- Needed: 12,000 a year, one for each end of a servo motor's stator.
- It separates the coil ends from the steel pack (creepage 2.5 or more) and holds the wire while a needle winds it under tension.
- Datum: the pack's end face and the shaft's axis. Pack: bore 40, twelve teeth 5.2 wide, peg holes 1.8 across on a 61.2 circle, behind every second tooth.
- Half a slot's outline (out from axis, from slot's middle): (21.2, 2.99), (28.97, 5.07), (30.1, 0.87); mouth 2.4 wide.
- Slot liners 0.3 thick stand 2.6 out of the pack.
- Coil ends build up 2.2 thick near the bore and 4.0 near the outside.
- On one end, a ring-shaped circuit board, 63 outside and 42 inside, rests on it and must clear the coils.
- Rotor 39.1 across inside; metal bore 64 outside.

Twelve windows, two walls and six pegs in one insulating piece call for injection moulding. PBT with 30% glass stays stiff under the wire's pull. The plain grade burns, so it must be a flame-retardant one, UL 94 V-0.

The base is 3.4 mm thick. Round each slot it has a rebate 2.8 mm deep that laps over the liner's end, so no wire sees the steel through a gap. Above the rebate the window steps in 0.3 mm, flush with the liner's inner face, and its edge is chamfered where the wire bends.

The outer wall is 7.9 mm high. Coils reach 3.4 + 4.0 = 7.4 mm there, so the board rests on the wall and clears them by about 0.5 mm. The inner lip is 5.9 mm high against coils of 5.6, and is open at each slot's mouth for the needle.

A 63.2 mm outside clears the metal bore by 0.4 mm a side. Pegs 3 mm long set the angle.

CAD program (FreeCAD, mm):

```python
"""End insulator. It laps over the liners' ends, and the wire bends over its chamfered edges."""

import math
import FreeCAD as App
import Part
from FreeCAD import Vector

SLOTS = 12
STATOR_BORE = 40
TOOTH_W = 5.2
SLOT_IN, SLOT_OUT, SLOT_APEX = 21.2, 29.3, 30.1  # SLOT_OUT counts along the tooth, the others along the slot
SLOT_MOUTH, SLOT_R, PUNCH_R = 2.4, 0.6, 0.25
PEGS = 6
PEG_PCD = 61.2
PEG_D = 1.5
PEG_L = 3
LINER_T = 0.3
INSULATOR_D, INSULATOR_BORE, INSULATOR_T = 63.2, 40.2, 3.4
INSULATOR_WALL, INSULATOR_H, INSULATOR_LIP, INSULATOR_LIP_H = 1.3, 7.9, 1.5, 5.9
INSULATOR_REBATE, INSULATOR_EDGE, INSULATOR_DRAFT = 2.8, 0.3, 0.6  # the rebate takes the liner's end


def tan(angle):
    return math.tan(math.radians(angle))


def polar(radius, angle):
    return radius * math.cos(math.radians(angle)), radius * math.sin(math.radians(angle))


def bolt_circle(pcd, count, first=0):
    return [polar(pcd / 2, first + 360 * i / count) for i in range(count)]


SLOT_PITCH = 360 / SLOTS
PEG_HOLES = bolt_circle(PEG_PCD, PEGS, SLOT_PITCH)


def outline(points, z=0):
    """A closed outline through points (x, y); a third number rounds that corner."""
    corners = [Vector(p[0], p[1], z) for p in points]
    bends = []
    for i, p in enumerate(points):
        corner = corners[i]
        if len(p) == 3:
            radius = p[2]
            back = (corners[i - 1] - corner).normalize()
            ahead = (corners[(i + 1) % len(corners)] - corner).normalize()
            half = back.getAngle(ahead) / 2
            reach = radius / math.tan(half)
            middle = corner + (back + ahead).normalize() * (radius / math.sin(half) - radius)
            bends.append((corner + back * reach, middle, corner + ahead * reach))
        else:
            bends.append((corner,))
    edges = []
    for i, bend in enumerate(bends):
        if len(bend) == 3:
            edges.append(Part.Arc(*bend).toShape())
        edges.append(Part.LineSegment(bend[-1], bends[(i + 1) % len(bends)][0]).toShape())
    return Part.Wire(edges)


def half_section(*points):
    """The outline (radius, z) of a round feature."""
    return outline(points).rotated(Vector(0, 0, 0), Vector(1, 0, 0), 90)


def mirrored(points):
    """The points, then the same below the x axis on the way back."""
    return points + [(p[0], -p[1], *p[2:]) for p in reversed(points)]


def slot_corners(inset=0):
    """The upper half of a slot that lies along +x: from the shoe along the tooth, then square to the tooth toward the slot's middle."""
    cos, sin = polar(1, SLOT_PITCH / 2)
    shoe, flank, root, apex = SLOT_IN + inset, TOOTH_W / 2 + inset, SLOT_OUT - inset, SLOT_APEX - inset
    points = [(shoe, (shoe * sin - flank) / cos), (root * cos + flank * sin, root * sin - flank * cos), (apex, (root - apex * cos) / sin)]
    return [(x, y, SLOT_R - inset) for x, y in points]


def slot_outline(inset=0):
    """A slot with its mouth for the winding needle."""
    mouth = SLOT_MOUTH / 2 - inset
    return mirrored([(STATOR_BORE / 2 - 1, mouth), (SLOT_IN + inset, mouth, PUNCH_R), *slot_corners(inset)])


def liner_rebate():
    return Part.Face(outline(slot_outline())).extrude(Vector(0, 0, INSULATOR_REBATE))


origin, axis = Vector(0, 0, 0), Vector(0, 0, 1)
inner, outer, lean = INSULATOR_BORE / 2, INSULATOR_D / 2, tan(INSULATOR_DRAFT)
lip, wall, eased = inner + INSULATOR_LIP, outer - INSULATOR_WALL, LINER_T - INSULATOR_EDGE
steps = [(INSULATOR_REBATE, LINER_T), (INSULATOR_T - INSULATOR_EDGE, LINER_T), (INSULATOR_T, eased), (INSULATOR_H, eased - (INSULATOR_H - INSULATOR_T) * lean)]
section = half_section((inner, 0), (outer, 0), (outer - INSULATOR_H * lean, INSULATOR_H), (wall + INSULATOR_H * lean, INSULATOR_H), (wall, INSULATOR_T, 0.4),
                       (lip, INSULATOR_T, 0.4), (lip - INSULATOR_LIP_H * lean, INSULATOR_LIP_H), (inner + INSULATOR_LIP_H * lean, INSULATOR_LIP_H))
# The seam of the round faces lies in a slot, so it splits no tooth
insulator = Part.Face(section).revolve(origin, axis, 360).rotated(origin, axis, SLOT_PITCH / 2)

window = Part.makeLoft([outline(slot_outline(inset), z) for z, inset in steps], True, True)
window = window.fuse(liner_rebate())
insulator = insulator.cut([window.rotated(origin, axis, SLOT_PITCH * (i + 0.5)) for i in range(SLOTS)])

pegs = [Part.makeCone(PEG_D / 2, PEG_D / 2 - 0.1, PEG_L, Vector(x, y, 0), Vector(0, 0, -1)) for x, y in PEG_HOLES]
insulator = insulator.fuse(pegs).removeSplitter()

result = insulator
Part.show(result)
```
